- Needed: 60 a year, for an underwater vehicle that is lifted by its tether.
- The bar ties the tops of two side plates together at the stern and backs the rear frame against the tether's pull.
- Datum: the rear frame's aft face, its top edge and the centreline.
- Side plates: inner faces 270 mm apart. In each, two screws enter the bar 6 and 24 mm ahead of the datum and 6 mm above it.
- Rear frame: 12 mm thick, under the bar. It takes screws in its top edge, 6 mm ahead, at 14 and 80 mm either side of the centreline.
- All screws are 3.5 × 30 mm, thread-forming.
- Load: the tether eye, 12 mm below the top edge on the centreline, pulls aft with up to 420 N.
- Fresh and sea water, sun, knocks on the quay.

The pull runs aft, so the bar works as a beam lying flat between the side plates, and its width is what resists. I cut it 270 × 32 mm from 12 mm HDPE sheet on the router.

If the bar took the whole pull through the two inner screws, the moment would be 210 N × 121 mm = 25 N m. At the section weakened by those holes that gives about 16 MPa, against a yield of about 25. The rear frame takes a share as well.

Each end has two pilots, 2.6 mm across and 22 deep, 18 mm apart, so an end cannot turn on a single screw. The four holes into the rear frame are countersunk, which leaves the top flush. The end holes are drilled in a jig.

The model, in CadQuery:

```python
"""Stern bar. X points forward from 5 mm aft of the rear frame's aft face, Y to port from the centreline, Z up from that frame's top edge."""

import cadquery as cq

SHEET_T = 12
INSIDE = 135  # centre line to a side plate's inner face
REAR_X = 5
STERN_BAR_X, STERN_BAR_W, STERN_BAR_SCREWS_X = 20, 32, (11, 29)
STERN_BAR_SCREWS_Y = (-80, -14, 14, 80)  # the inner pair takes the tether's pull into the bar
SCREW_HEAD = 7
SCREW_CLEAR = 3.9
PILOT_D = 2.6
PILOT_DEPTH = 22
SIDES = (-1, 1)  # starboard, port


def edge_pilots(spots):
    """Pilot holes for the side plates' screws, in both ends of a cross member."""
    holes = cq.Workplane("XZ")
    for s in SIDES:
        holes = holes.add(
            cq.Workplane("XZ", origin=(0, s * INSIDE, 0))
            .pushPoints(spots)
            .circle(PILOT_D / 2)
            .extrude(s * PILOT_DEPTH, combine=False)
        )
    return holes.combine()


bar = (
    cq.Workplane("XY")
    .center(STERN_BAR_X, 0)
    .box(STERN_BAR_W, 2 * INSIDE, SHEET_T, centered=(True, True, False))
    .faces(">Z")
    .workplane(origin=(0, 0, 0))
    .pushPoints([(REAR_X + SHEET_T / 2, y) for y in STERN_BAR_SCREWS_Y])
    .cskHole(SCREW_CLEAR, SCREW_HEAD, 90)
    .cut(edge_pilots([(x, SHEET_T / 2) for x in STERN_BAR_SCREWS_X]))
)

result = bar
```
